- The rotating forearm of a robot: it carries the wrist, and two coaxial drive shafts run inside it.
- Datum: the wrist joint face at 0; sizes run toward the elbow.
- Wrist: four M10, with 21 mm spherical washers under their heads, at (±57, 46) and (±55, −57), 8 mm dowels at (0, 58) and (0, −66).
- Bearings inside: 62 × 12 at 0, 47 × 12 at 58 and 600. Seal of 52 mm outside diameter at 12 to 20.
- Taper roller bearings outside: bore 100 at 493 to 518, bore 80 at 595 to 615.
- A 120 mm lip seal at 475 to 487; the elbow housing's mouth is at 475.
- A gear wheel on the end at 616, by fourteen M6 on a 68 mm circle.
- Load: 60 kg, 467 mm beyond the wrist face; wrist 24 kg, 165 mm beyond; 600 Nm of twist.
- Coolant and chips outside.
- 1,500 a year.

Bearings, a seal and a gear all locate on this piece, so it is one casting in ductile iron, which can be ground for journals and a seal land. Both journals and the land are ground in one set-up and run true to each other. Plain iron, at 20 to 30 HRC, is too soft for the land: with coolant and chips outside, a lip seal needs at least 55 HRC, or grit under the lip wears a groove. So the iron is a pearlitic grade, EN-GJS-700-2, and the land and its cone are induction-hardened to at least 55 HRC before the land is ground. At least 1 mm of hard layer is left after grinding; the wall there is about 18, so most of it stays unhardened.

It is cast round a single core. Between the ends the tube grows from 102 to 120 mm outside, with a wall of about 6. The bending moment is greatest at the front journal: 589 N × 0.97 m + 235 N × 0.67 m = 730 Nm. On a section of 100 outside and about 80 inside that is 13 MPa. Strength is ample, and stiffness justifies the iron.

The wrist end widens into a flange with room behind it for the M10 heads. A collar of 172 mm stands 1.5 in front of the housing's mouth and keeps chips off the seal. A 30° cone leads the lip on to its land.

CAD program (CadQuery, mm):

```python
"""Forearm tube. The origin is the wrist centre and x runs toward the elbow; the wrist joint face, the brief's datum, is at x = 182."""

import math
import cadquery as cq

FOREARM = 960
STOCK, DRAFT, LEAD_IN = 3, 1.5, 0.5
SEAL_LEAD = 4.8
TIGHT = 0.02

NOSE_END = -303
FRONT_BEARING, TUBE_END, TUBE_SHIM = -285, -162, 1
REAR_BEARING = TUBE_END - TUBE_SHIM - 20
MOUNT = 182
WRIST_HALF = 86
OUTER_FRONT = 240
HUB_SEAL = MOUNT + 20
FLANGE_STEP = 200
MOUNT_SCREWS = [(57, 46), (55, -57), (-55, -57), (-57, 46)]
MOUNT_DOWELS = [(0, 58), (0, -66)]


def both_sides(half):
    """An outline from its half, mirrored in the first coordinate."""
    return [*half, *((-p[0], *p[1:]) for p in reversed(half))]


def outline(plane, corners):
    """A closed wire through corners (a, b) or (a, b, radius)."""
    points, runs = [cq.Vector(c[0], c[1], 0) for c in corners], []
    for k, (p, c) in enumerate(zip(points, corners)):
        r = c[2] if len(c) > 2 else 0
        if not r:
            runs.append([p])
            continue
        u = (points[k - 1] - p).normalized()
        v = (points[(k + 1) % len(points)] - p).normalized()
        half = u.getAngle(v) / 2
        runs.append([p + u * (r / math.tan(half)), p + (u + v).normalized() * (r / math.sin(half) - r), p + v * (r / math.tan(half))])
    path = plane.moveTo(runs[0][0].x, runs[0][0].y)
    for k, run in enumerate(runs):
        if k:
            path = path.lineTo(run[0].x, run[0].y)
        if len(run) > 1:
            path = path.threePointArc(run[1], run[2])
    return path.close()


def turn(profile):
    """Revolves a half section of (r, x) or (r, x, radius) about the x axis."""
    return outline(cq.Workplane("YX"), profile).revolve(360, (0, 0, 0), (0, 1, 0))


def trim(body, point, out):
    """Cuts off what lies beyond the plane through a point that faces out."""
    return body.cut(cq.Workplane(cq.Plane(point, normal=out)).rect(2000, 2000).extrude(500))


def facet(a, b, c, up):
    """The side through three points that looks up (1) or down (-1)."""
    a, b, c = cq.Vector(*a), cq.Vector(*b), cq.Vector(*c)
    normal = (b - a).cross(c - a).normalized()
    return a, normal * math.copysign(1, normal.z * up)


def drill(places, d, depth, above=0, pilot=None):
    """Holes with a drill point. They meet metal up to `above` over the workplane; pilot is the diameter and depth of the drill that goes first."""
    tip_d, tip_depth = pilot or (d, depth)
    point = tip_d / 2 / math.tan(math.radians(59))
    step = [(tip_d / 2, -tip_depth), (tip_d / 2, -depth)] if pilot else []
    tool = (
        cq.Workplane("XZ")
        .polyline([(0, -tip_depth - point), *step, (d / 2, -depth), (d / 2, above), (0, above)])
        .close()
        .revolve(360, (0, 0, 0), (0, 1, 0))
        .val()
    )
    return places.eachpoint(lambda loc: tool.moved(loc), useLocalCoordinates=True)


def wrist_core(r):
    """The outside that wrist housing and forearm share, less r all round."""
    cos, sin = math.cos(math.radians(DRAFT)), math.sin(math.radians(DRAFT))
    sides = []
    for s in (-1, 1):
        sides += [
            (cq.Vector(0, -WRIST_HALF, 0), cq.Vector(0, -cos, s * sin)),
            (cq.Vector(243, 0, 0), cq.Vector(cos, 0, s * sin)),
            (cq.Vector(0, WRIST_HALF, 0), cq.Vector(0, cos, s * sin)),
        ]
    sides.append(facet((0, 0, 85), (MOUNT, 0, 73), (0, 9, 85), 1))
    sides.append(facet((0, 0, -88), (MOUNT, 0, -84), (0, 9, -88), -1))
    for s in (-1, 1):
        y = s * WRIST_HALF
        sides.append(facet((0, y, 68), (MOUNT, y, 58), (0, y - s * 18, 85), 1))
        sides.append(facet((0, y, -56), (MOUNT, y, -63), (0, y - s * 32, -88), -1))
    body = cq.Workplane("XY", origin=(MOUNT - 12, 0, 0)).box(200, 200, 200, centered=(False, True, True))
    for point, out in sides:
        body = trim(body, point - out * r, out)
    return body.solids().val()


def rounded(core, r):
    """Grows a body by r, which rounds every edge."""
    shells = core.shell([], r).Shells()
    return cq.Workplane(obj=cq.Solid.makeSolid(max(shells, key=lambda s: s.BoundingBox().DiagonalLength)))


# casting
core = wrist_core(9)
flange = rounded(core, 9)
for s in (-1, 1):
    out = cq.Vector(1, 0, s * math.tan(math.radians(DRAFT))).normalized()
    flange = trim(flange, cq.Vector(FLANGE_STEP - STOCK, 0, 0) + out * (STOCK - 0.5), out)

flare = [(61, -78, 14), (79, -59, 14), (82, 0, 0), (79, 51, 14), (65, 65, 14)]
neck = [(20, -48, 40), (47, -20, 40), (49, 0, 0), (47, 20, 40), (20, 48, 40)]
waist = [tuple(0.4 * u + 0.6 * v for u, v in zip(a, b)) for a, b in zip(flare, neck)]
transition = cq.Solid.makeLoft(
    [outline(cq.Workplane("YZ", origin=(x, 0, 0)), both_sides(half)).val() for x, half in ((236, flare), (262, waist), (290, neck))]
)

collar = FOREARM + NOSE_END - 1.5
tube_end = FOREARM + TUBE_END
tube = turn([
    (0, 250), (51, 250), (51, 300), (60, collar - 58, 30), (82, collar - 36, 10), (86, collar - 2), (86, collar + 2), (63, collar + 7),
    (63, collar + 22), (53, collar + 25), (53, collar + 49), (43, collar + 59), (43, tube_end), (0, tube_end),
])
outside = flange.union(rounded(core, 7)).union(cq.Workplane(obj=transition)).union(tube)

cores = turn([
    (0, 138), (20, 140), (20, OUTER_FRONT + 18, 3), (31, OUTER_FRONT + 18, 3), (35, 201, 4), (55, 201, 6), (55, 245, 20), (45, 280, 20), (45, 300),
    (54, 600, 20), (68, 626, 6), (68, 642, 6), (42, 646, 8), (40, 690, 20), (29, 720), (29, 765, 5), (20, 772), (20, 840), (0, 842),
])
part = outside.cut(cores)

# wrist face
part = trim(part, (MOUNT, 0, 0), (-1, 0, 0))

# hub bearing, hub seal, way for the shaft bearing, front shaft bearing
hub, seal, shaft = (62 - TIGHT) / 2, 52 / 2, (47 - TIGHT) / 2
part = part.cut(turn([
    (0, MOUNT), (hub + LEAD_IN, MOUNT), (hub, MOUNT + LEAD_IN), (hub, MOUNT + 12),
    (seal + LEAD_IN, MOUNT + 12), (seal, MOUNT + 12 + LEAD_IN), (seal, HUB_SEAL),
    (49 / 2, HUB_SEAL), (49 / 2, OUTER_FRONT),
    (shaft + LEAD_IN, OUTER_FRONT), (shaft, OUTER_FRONT + LEAD_IN), (shaft, OUTER_FRONT + 12), (0, OUTER_FRONT + 12),
]))

# dowels and wrist screws
wrist_face = cq.Workplane(cq.Plane((MOUNT, 0, 0), (0, -1, 0), (-1, 0, 0)))
part = part.cut(drill(wrist_face.pushPoints(MOUNT_DOWELS), 8, 12, pilot=(7.8, 13)))
part = part.cut(drill(wrist_face.pushPoints(MOUNT_SCREWS), 11, 33))

# seal land and collar, bearing shoulder, front journal
# the iron is EN-GJS-700-2; land and cone are induction-hardened to 55 HRC or more before grinding
front = FOREARM + FRONT_BEARING
land, journal = 120 / 2, (100 + TIGHT) / 2
part = part.cut(turn([
    (90, collar), (land, collar), (land, front - 1.5 - SEAL_LEAD), (land - SEAL_LEAD * math.tan(math.radians(30)), front - 1.5),
    (110 / 2, front - 1.5), (110 / 2, front), (journal, front), (journal, front + 40), (90, front + 40),
]))

# rear journal
rear = FOREARM + REAR_BEARING - 5
journal = (80 + TIGHT) / 2
part = part.cut(turn([(62, rear), (journal, rear), (journal, tube_end - LEAD_IN), (journal - LEAD_IN, tube_end), (62, tube_end)]))

# rear shaft bearing
part = part.cut(turn([(0, tube_end - 16), (shaft, tube_end - 16), (shaft, tube_end - LEAD_IN), (shaft + LEAD_IN, tube_end), (0, tube_end)]))

# wheel screws
part = part.cut(drill(cq.Workplane("YZ", origin=(tube_end, 0, 0)).polarArray(68 / 2, 0, 360, 14), 6, 14, pilot=(5, 16)))

# screw heads
part = part.cut(drill(cq.Workplane("YZ", origin=(MOUNT + 32 - 0.7, 0, 0)).pushPoints(MOUNT_SCREWS), 22, 0, above=62))

# zero marks
part = part.cut(drill(cq.Workplane("ZX", origin=(FOREARM + NOSE_END - 9, 85.3, 0)).pushPoints([(0, 0)]), 3, 0.8, above=2))

result = part
```
